- Drives the output gear of a small servo at 3:1. Heights in mm, measured down from the underside of the wheel that this pinion is joined to.
- Output gear: 33 teeth, module 0.5, 20°, shifted -0.4, hardened steel, centre distance 11.0; its teeth lie from 0.45 to 4.25.
- Its own wheel: steel, 2.2 thick, bore 4.5 H6; it passes on the whole torque.
- Both turn on a fixed, hardened pin of 1.995 diameter.
- Another gear turns on the same pin at a different speed, with its top at 4.05.
- Torque 0.26 N·m at stall, a third of that for long; 273 rpm unloaded.
- Runs in grease. 30,000 are needed a year.

Three to one against 33 teeth means 11. So few teeth would be undercut without at least 0.35 of profile shift, so they get 0.4, which makes the pinion 6.9 mm across.

At stall the mesh carries 0.26 N·m / 2.75 mm = 95 N, friction included, over 3.55 mm of shared face, a flank pressure of about 1,200 MPa. Tempered 42CrMo4 bar, at 33 HRC, first yields at about 1,500 MPa. It needs no hardening afterwards, which would move the bore. That is reamed to 2.01 mm, a running fit on the pin.

The pinion is turned, reamed and hobbed. Its teeth are 4.0 mm long and stop 0.05 mm short of the next gear. Beyond them a pilot is ground to 4.525 mm, 0.025 mm over the wheel's bore, and this press fit carries the torque without a key. The pilot is thinner than the 4.65 mm tooth root, so the hob passes over it and the tooth ends form a shoulder for the wheel.

CAD program (OpenSCAD, mm):

```openscad
// Third pinion, drawn upside down: z = 0 is the underside of its wheel, the teeth rise from there and the pilot lies below.

$fn = 96;
eps = 0.01;

STAGE_4 = [0.5, 11];  // module, teeth
PRESSURE_ANGLE = 20;
SHIFT = 0.4;  // pinions are shifted out, wheels in

PIN_RUN_D = 2.01;  // gear bores; with the backlash, this leaves the output about half a degree of free play
STEEL_PRESS = 0.025;
EDGE = 0.1;
WHEEL_3_T = 2.2;
PINION_3_L = 4.0;
PILOT_3_D = 4.5;

function tip_d(m, teeth, shift) = m * (teeth + 2 + 2 * shift);

// In degrees, as are all angles here.
function involute(a) = tan(a) * 180 / PI - a;

// Centre of the circle through three points.
function centre(a, b, c) =
    let (
        u = b - a,
        v = c - a,
        d = 2 * (u.x * v.y - u.y * v.x)
    )
    a + [v.y * (u * u) - u.y * (v * v), u.x * (v * v) - v.x * (u * u)] / d;

// Points of the short arc from a through b to c.
function arc(a, b, c, steps = 12) =
    let (
        m = centre(a, b, c),
        r = norm(a - m),
        from = atan2(a.y - m.y, a.x - m.x),
        to = atan2(c.y - m.y, c.x - m.x),
        sweep = (to - from + 540) % 360 - 180
    )
    [for (i = [0:steps]) let (t = from + sweep * i / steps) m + r * [cos(t), sin(t)]];

// Involute spur teeth, 2.25 modules deep, the first on +X.
module tooth_outline(m, teeth, shift) {
    base = m * teeth / 2 * cos(PRESSURE_ANGLE);
    tip = tip_d(m, teeth, shift) / 2;
    root = tip - 2.25 * m;
    start = max(base, root);
    thickness = m * (PI / 2 + 2 * shift * tan(PRESSURE_ANGLE));
    middle = start + 0.4 * (tip - start);

    function flank(r, tooth, side) =
        let (
            half = thickness / (m * teeth) * 180 / PI
                + involute(PRESSURE_ANGLE) - involute(acos(base / max(r, start))),
            turn = 360 * tooth / teeth + side * half
        )
        r * [cos(turn), sin(turn)];

    polygon([
        for (k = [0:teeth - 1]) each concat(
            [flank(root, k, -1)],
            arc(flank(start, k, -1), flank(middle, k, -1), flank(tip, k, -1)),
            arc(flank(tip, k, 1), flank(middle, k, 1), flank(start, k, 1)),
            [flank(root, k, 1)]
        )
    ]);
}

module pilot(d, l) {
    rotate_extrude()
        polygon([
            [0, -l],
            [d / 2 - EDGE, -l],
            [d / 2, -l + EDGE],
            [d / 2, eps],
            [0, eps]
        ]);
}

// A bore from z = bottom to z = top, chamfered at both ends.
module bore(d, bottom, top) {
    rotate_extrude()
        polygon([
            [0, bottom - eps],
            [d / 2 + EDGE + eps, bottom - eps],
            [d / 2, bottom + EDGE],
            [d / 2, top - EDGE],
            [d / 2 + EDGE + eps, top + eps],
            [0, top + eps]
        ]);
}

length = PINION_3_L;
pilot_d = PILOT_3_D;
pilot_l = WHEEL_3_T;
press = STEEL_PRESS;

difference() {
    union() {
        pilot(pilot_d + press, pilot_l);
        linear_extrude(length)
            tooth_outline(STAGE_4[0], STAGE_4[1], SHIFT);
    }
    bore(PIN_RUN_D, -pilot_l, length);
}
```
